A vertical lead screw in a small lift turns in two ball bearings, 19 mm outside, stacked in a bearing block and flush with its top. Something must keep them in when the screw is pushed up: with 55 N as the lift presses downwards, and with up to 100 N when a hand lifts the carriage. From the screw's axis, the block's top is 26 mm wide and offers two M3 threads, 13.5 mm to the front and to the rear. The turning parts, inner ring and screw shoulder, are up to 10.2 mm across and must stay free. Above the block 7 mm are clear, screw heads included, but only 4.8 at its right edge. The yearly number is 300.

Only the outer rings may be held, so this is a flat plate with a 16 mm hole: it covers 1.5 mm of the 19 mm ring all round and stays 2.9 mm clear of everything that turns.

The plate is 26 mm wide, like the block, and 36 long, which leaves 4.5 mm beyond each screw centre. Taken as a beam between screws 27 mm apart, 100 N gives 675 N mm in the middle. There the hole leaves 10 mm of width, and 2 mm of thickness makes that 101 MPa. A 1 mm plate would see 405 MPa, well past the yield point of soft 304. With 3 mm screw heads the total is 5 mm of the 7 available.

A flat outline with three holes is a laser job in stainless sheet, which needs no coating. Tumbling takes off the burr that would otherwise hold it away from the bearing.

The model, in CadQuery:

```python
"""Bearing retainer."""

import cadquery as cq


def grid(xs, ys):
    return [(x, y) for x in xs for y in ys]


def pair(pitch, middle=0):
    return middle - pitch / 2, middle + pitch / 2


CLEAR = {2: 2.4, 2.5: 2.9, 3: 3.4, 4: 4.5}
SCREW_BEARING = (6, 19, 6)
FOOT_W = 26
FOOT_NOSE = 18
RETAINER_SCREWS = 27
RETAINER_T = 2
RETAINER_HOLES = grid([0], pair(RETAINER_SCREWS))


retainer = (
    cq.Workplane("XY")
    .rect(FOOT_W, 2 * FOOT_NOSE)
    .extrude(RETAINER_T)
    .edges("|Z")
    .fillet(5)
    .faces(">Z")
    .workplane(origin=(0, 0, RETAINER_T))
    .hole(SCREW_BEARING[1] - 3)
    .pushPoints(RETAINER_HOLES)
    .hole(CLEAR[3])
)

result = retainer
```
